This plate is the top of a track housing and carries everything above the track. It is welded between two upright walls, 180 mm apart and 1,240 long. From its middle, with x outboard and y lengthwise: two post feet at y ±550 each bolt down with four M8 on an 80 mm square, into weld nuts below with 10.5 mm collars. A reducer has four M8 at x -16.5 and 68.5, y -398 and -298, and must slide 4 mm toward -y and 17 toward +y. A cabinet has M5 screws at (-74, 217), (-74, -415), (74, 217) and (74, -6). Battery rods, M6, stand at (-10, 0) and (-10, 204). A cable passes at (22, 216) in a 20 mm grommet, and an M16 × 1.5 socket screws in at (0, 550). A foot brings up to 270 N m across the plate. The left and right housings are mirror images. We need 100 a year, for wet and muddy work.

Most of this plate is set by what bolts to it, so the choices are thickness, process and how to serve both hands. It is laser-cut from S235, which welds to the walls without fuss.

A foot's 270 N m reaches the walls as 1,500 N, 50 mm from the bolts. Over the 160 mm of plate around the foot, less two holes, 5 mm sees 75,000 / 578 = 130 MPa. At 3 mm it would be 360, beyond yield.

The foot holes are 10.6 mm, so the weld nuts' collars centre themselves. The reducer gets 9 mm slots with 21 mm of travel, set off-centre to give 4 one way and 17 the other. Cabinet holes are 6 mm for M5, because welded lugs wander. The socket's thread is tapped straight into the plate. Every hole goes square through, so the same plate turned over fits the opposite housing.

The part in CadQuery (millimetres):

```python
"""Deck."""

import math
import cadquery as cq

CLEAR = {3: 3.4, 4: 4.5, 5: 5.5, 6: 6.6, 8: 9, 10: 11, 12: 13.5}  # thread: clearance hole
WELD_NUT = (14, 6.5, 10.5, 0.5)  # DIN 929 M8: across flats, height, its centring collar and that one's height
WELD_NUT_HOLE = WELD_NUT[2] + 0.1  # takes the collar
WALL_T = 4
PLATE_T = 5
SHEET_T = 2
UNIT_L, UNIT_W, DECK_Z = 1240, 188, 410
OUTSIDE_U = UNIT_W / 2
INSIDE_U = OUTSIDE_U - WALL_T
CABLE_HOLE, CABLE_HOLE_U, CABLE_HOLE_Y = 20, 22, 216  # for 20 mm snap-in grommets
DECK_SOCKET_M = 16
DRIVE_Y, DRIVE_Z = -521, 220
CHAIN_PITCH = 19.05
CHAIN_LINKS = 50
DRIVE_WHEEL, OUTPUT_WHEEL = (19, 124.2, 90, 32, 70), (15, 99.8, 70, 25, 57)  # teeth, over the teeth, hub, its length, bush
CHAIN_TEETH = (DRIVE_WHEEL[0], OUTPUT_WHEEL[0])
CHAIN_RUNS = CHAIN_LINKS - sum(CHAIN_TEETH) / 2
CHAIN_CENTRES = CHAIN_PITCH / 4 * (CHAIN_RUNS + math.sqrt(CHAIN_RUNS**2 - 2 * ((CHAIN_TEETH[0] - CHAIN_TEETH[1]) / math.pi) ** 2))
REDUCER_U = 26
REDUCER_H = 72
REDUCER_BOLTS = (100, 85)
REDUCER_SLACK, REDUCER_TAKE_UP = 4, 17  # it slides on the deck: forward to fit the chain, back for 2% of wear
OUTPUT_Z = DECK_Z + REDUCER_H
OUTPUT_Y = DRIVE_Y + math.sqrt(CHAIN_CENTRES**2 - (OUTPUT_Z - DRIVE_Z) ** 2)
FRONT_IN_U, BACK_IN_U = OUTSIDE_U - SHEET_T, SHEET_T - OUTSIDE_U
LUG_HOLE_X = 18
LUGS = [(-1, 217), (-1, -415), (1, 217), (1, -6)]
LUG_CLEAR = 6  # M5 screws, with play for the welded lugs
PACK_U = -10
PACK_Y = 102
TIE_APART = 204
POST_Y = 550
FOOT_BOLTS = 80


def grid(a, b):
    """The corners of a rectangle of screws."""
    return [(i * a / 2, j * b / 2) for i in (-1, 1) for j in (-1, 1)]


def lug_u(wall, reach):
    return FRONT_IN_U - reach if wall > 0 else BACK_IN_U + reach


FOOT_SCREWS = [(a, end * POST_Y + b) for end in (-1, 1) for a, b in grid(FOOT_BOLTS, FOOT_BOLTS)]
REDUCER_SCREWS = [(REDUCER_U + b, OUTPUT_Y + a) for a, b in grid(*REDUCER_BOLTS)]
CABINET_SCREWS = [(lug_u(wall, LUG_HOLE_X), y) for wall, y in LUGS]
TIE_RODS = [(PACK_U, PACK_Y + k * TIE_APART / 2) for k in (-1, 1)]
BUSH_SPOT, DECK_SOCKET_SPOT = (CABLE_HOLE_U, CABLE_HOLE_Y), (0, POST_Y)


deck = (
    cq.Workplane("XY")
    .box(2 * INSIDE_U, UNIT_L, PLATE_T, centered=(True, True, False))
    .faces(">Z")
    .workplane(origin=(0, 0, PLATE_T))
    .pushPoints(FOOT_SCREWS)
    .hole(WELD_NUT_HOLE)
    .pushPoints([(u, y + (REDUCER_TAKE_UP - REDUCER_SLACK) / 2) for u, y in REDUCER_SCREWS])
    .slot2D(REDUCER_TAKE_UP + REDUCER_SLACK + CLEAR[8], CLEAR[8], 90)
    .cutThruAll()
    .pushPoints(CABINET_SCREWS)
    .hole(LUG_CLEAR)
    .pushPoints(TIE_RODS)
    .hole(CLEAR[6])
    .pushPoints([BUSH_SPOT])
    .hole(CABLE_HOLE)
    .pushPoints([DECK_SOCKET_SPOT])
    .hole(DECK_SOCKET_M)
)

result = deck
```
